We need the stiff middle of a pool robot's brush roller.

Soft finned rings are pushed over it, four in a row, 30 mm long each. Their round bore is 51.8 mm, and their inside will get ribs to suit whatever section you choose. The core must turn them without glue or screws. An end plug goes into each end; the plugs' flanges stand 120 mm apart, and their spigots will be made to fit your bore.

The torque is 0.3 N m in normal scrubbing and 1.7 N m if the brush jams. It turns at 77 rpm, in chlorinated water.

Air trapped inside would upset the robot's trim, so the inside must be free to flood from end to end through holes in the plugs. The yearly need is 40,000, and the piece should cost next to nothing.

To turn soft rings without glue, the core must not be round. A square tube does it: 40 mm across flats with 6 mm corners. The corners lie 14√2 + 6 = 25.8 mm from the axis, so they just fit the 25.9 mm radius of the rings and centre them, while the flats give the rings' ribs something to push on.

The section is the same from end to end, so it is extruded and sawn to 120 mm. Moulding would need draft over that length, and a tool of its own. PVC extrudes cheaply and doesn't mind chlorine.

A 2 mm wall is ample: at 1.7 N m the shear is 1,700 / (2 × 38² × 2) = 0.3 MPa. The 36 mm square bore lets the water through and keys the plugs in the same way as the outside keys the rings. There are no holes or other work after the saw.

Holes into the bore flood the bore alone. They don't reach the four gaps between the flats and the rings, whose ends the plugs' flanges cover. Together the gaps measure 2,107 − 1,569 = 538 mm², which over 120 mm would be up to 65 ml of trapped air, or 0.6 N of lift on each brush. So the plugs' designer is asked for four slots in each flange as well, 14 × 4 mm with round ends, one along the middle of each flat, 23 mm from the axis. Twice a turn each slot stands upright, and lets water in below and air out above. The rings' designer is asked for ribs that leave those 14 mm free, and stop 3 mm short of one end of each ring, so that the air between them and the corners gets out too. The core stays plain: the slots pass 1 mm outside its flats.

CAD program (FreeCAD, mm):

```python
"""Brush core."""

import FreeCAD as App
import Part
from FreeCAD import Vector

RING_LENGTH = 30
BRUSH_RINGS = 4
CORE_SIDE = 40
CORE_WALL = 2
CORE_CORNER = 6
CORE_LENGTH = RING_LENGTH * BRUSH_RINGS


def rounded_square_bar(side, corner, length):
    bar = Part.makeBox(side, side, length, Vector(-side / 2, -side / 2, 0))
    upright = [e for e in bar.Edges if abs(e.CenterOfMass.z - length / 2) < 1e-6]
    return bar.makeFillet(corner, upright)


outside = rounded_square_bar(CORE_SIDE, CORE_CORNER, CORE_LENGTH)
inside = rounded_square_bar(CORE_SIDE - 2 * CORE_WALL, CORE_CORNER - CORE_WALL, CORE_LENGTH)
core = outside.cut(inside)

result = core
Part.show(result)
```
